Grease has to stay in a telescoping shaft, and dust and water out, where a ground 28 mm neck slides through the mouth of a sleeve by 21 mm in all. Measured outward from a steel ring of 29.6 mm bore, the holder offers a recess 37.5 mm across and 1.6 mm deep, then a 34 mm bore ending at 9 mm; with the shaft fully closed, a shoulder on the neck comes to 12.9 mm. The part is put on over spline teeth 33.7 mm across, lives between -20 and 90 °C in oil and grease, and turns with the shaft, so it sees sliding only; 6,000 a year.

Oil, grease and 90 °C suit nitrile rubber, and it stretches enough to go over the teeth: from a 26.8 mm lip to 33.7 mm is 26%. Compression moulding makes it in one piece.

A flange 36.5 mm across and 2 mm thick sits in the 1.6 mm recess, so clamping squeezes it by 0.4 mm and seals the outside. The body fills the 34 mm bore. Beyond it a 35 mm bead hooks over the holder's end and keeps the nose from being dragged inward.

The lip is 1.2 mm smaller than the neck in diameter, so it presses all round. It sits near the outer end to wipe dirt off before it gets in. The nose stops at 12 mm, which leaves 0.9 mm to the shoulder when the shaft is closed.

The part in CadQuery (millimetres):

```python
"""Slip seal. Its flange is clamped under the cap; its nose stands out and wipes the neck."""

import cadquery as cq

CHAMFER = 0.5
LIP_T, SQUEEZE = 1, 0.6  # seals are drawn free, into what they press on
EDGE_R = 2
STOP_BORE = 29.6
NECK_D = 28
NOSE_END = 9
SEAL_END = 12
NOSE_BORE = 34
SEAL_FLANGE_D, SEAL_FLANGE_T = 36.5, 2

lip, bore, wall, nose = NECK_D / 2 - SQUEEZE, STOP_BORE / 2, NOSE_BORE / 2, NOSE_BORE / 2 + CHAMFER
seal = (
    cq.Workplane("XZ")
    .moveTo(bore, 0)
    .lineTo(SEAL_FLANGE_D / 2, 0)
    .lineTo(SEAL_FLANGE_D / 2, SEAL_FLANGE_T)
    .lineTo(wall, SEAL_FLANGE_T)
    .lineTo(wall, NOSE_END)
    .lineTo(nose, NOSE_END)
    .lineTo(nose, SEAL_END - EDGE_R)
    .tangentArcPoint((nose - EDGE_R, SEAL_END), relative=False)
    .lineTo(lip + LIP_T, SEAL_END)
    .lineTo(lip, SEAL_END - LIP_T)
    .lineTo(lip, SEAL_END - 2 * LIP_T)
    .lineTo(bore, NOSE_END - LIP_T)
    .close()
    .revolve(360, (0, 0, 0), (0, 1, 0))
)

result = seal
```
